Two plates of a prosthetic hand's gear case must stand 12 mm apart, and two of these pieces keep them there, each round an M2.5 screw that passes through the first plate, threads into the second and clamps with up to 1 kN. The second plate has a recess 4.5 mm wide and 1.1 mm deep round its thread to locate the piece, and a thumb lever that swings past leaves a free space 6.4 mm in diameter. With 1,500 hands a year, 3,000 are needed.

A spacer with one locating end is a plain turned part, made from 6061 bar in one chucking.

The body is 5.5 mm in diameter, which leaves 0.45 mm to the thumb lever, and exactly 12 mm long between its faces. The spigot is 4.46 mm wide and 1 mm long, 0.1 short of the recess, so the shoulder sets the distance and not the spigot's end. A 2.7 mm bore clears the screw.

The shoulder is the tightest place: it bears on a ring from 4.5 to 5.5 mm, 7.9 mm² in all. At 1 kN that is 127 MPa, about half the alloy's yield, so steel would add only weight.

The model, in FreeCAD:

```python
"""Frame post."""

import FreeCAD as App
import Part
from FreeCAD import Vector

PLATE_IN = -11
FRAME_IN = 1
POST_D = 5.5
POST_SPIGOT = (4.5, 1)

POST_L = FRAME_IN - PLATE_IN
POST_R = POST_D / 2
SPIGOT_R = (POST_SPIGOT[0] - 0.04) / 2
SPIGOT_END = POST_L + POST_SPIGOT[1]

foot = Part.makeCone(POST_R - 0.2, POST_R, 0.2)
body = Part.makeCylinder(POST_R, POST_L - 0.2, Vector(0, 0, 0.2))
spigot = Part.makeCylinder(SPIGOT_R, POST_SPIGOT[1] - 0.3, Vector(0, 0, POST_L))
tip = Part.makeCone(SPIGOT_R, SPIGOT_R - 0.3, 0.3, Vector(0, 0, SPIGOT_END - 0.3))
bore = Part.makeCylinder(2.7 / 2, SPIGOT_END + 2, Vector(0, 0, -1))

post = foot.multiFuse([body, spigot, tip]).removeSplitter().cut(bore)

result = post
Part.show(result)
```
